- End wall of a bonded steel sandwich board; it fills the rim between the skins, which are 51 apart.
- Datum: middle of the outermost row of holes, at the upper skin's underside. The skins reach 12.5 outward of the row, and the core's flat steel face is 12.375 inward.
- 24 plastic cups hang along the row at 25 pitch, 9.7 across and 20 deep. Their flanges, 12 wide and 1.6 deep, follow the row to 293.5 either way.
- The side walls butt against the inner face; their outer faces are 296 from the datum.
- A bent steel cover, 1 thick with an inside radius of 1, wraps each corner and must stay within the skins' edge.
- The skins must seat on the core, which is 50.8 high.
- Exposed to spills. Rim load up to 1,500 N.
- Yearly need: 600.

Here the flanges run lengthwise, so one straight channel, 13 wide and 2 deep, clears them from end to end. Lands of 2 outside and 5.85 inside remain to be glued to the skin.

Below the channel are 24 pockets, 11 across and 21 deep, which clear the cups by 0.65 a side.

The wall is 590 long. Each end stops at 295, 1 short of the side walls' outer faces, so the cover's inside radius doesn't ride on a sharp corner.

It is 20.85 thick, set 4 inside the skins' edge to leave room for the cover, and its inner face lies close against the core. Its height is 50.7, just below the core's 50.8. On 100 mm of rim, the lands take 1,500 N at 1,500 / 785 = 1.9 N/mm². MDF bears that, and sealing all over keeps spills from swelling it.

The model, in CadQuery:

```python
"""Short wall."""

import cadquery as cq

WIDTH = 600
BOARD_T = 58
TOP_T, BOTTOM_T = 4, 3
GRID = 25
ROWS = WIDTH // GRID
CORE_H = BOARD_T - TOP_T - BOTTOM_T
WALL_INSET = 4
WALL_BOND = 0.15  # urethane adhesive; the walls stay lower than the core
WALL_T, WALL_H = GRID - WALL_INSET - WALL_BOND, CORE_H - 2 * WALL_BOND
POCKET, POCKET_DEPTH = 11, 21
POCKET_OFFSET = WALL_INSET + (WALL_T - GRID) / 2
COVER_R = 1
WALL_Y = WIDTH / 2 - WALL_INSET
SHORT_WALL = 2 * (WALL_Y - COVER_R)
FLANGE = 12
CHANNEL, CHANNEL_DEPTH = FLANGE + 1, 2  # clears the flange, so that core and walls are bonded to the skin itself


def side_wall(length, cups):
    """Stands on edge with its pockets over the x axis and its outer face toward -y.

    z = 0 is the wall's lower edge, 50.85 below the brief's datum.
    """
    return (
        cq.Workplane("XY", origin=(0, POCKET_OFFSET, 0))
        .box(length, WALL_T, WALL_H, centered=(True, True, False))
        .faces(">Z")
        .workplane(origin=(0, 0, 0))
        .rarray(GRID, 1, cups, 1)
        .hole(POCKET, POCKET_DEPTH)
    )


result = (
    side_wall(SHORT_WALL, ROWS)
    .faces(">Z")
    .workplane(origin=(0, 0, 0))
    .rect(SHORT_WALL, CHANNEL)
    .cutBlind(-CHANNEL_DEPTH)
)
```
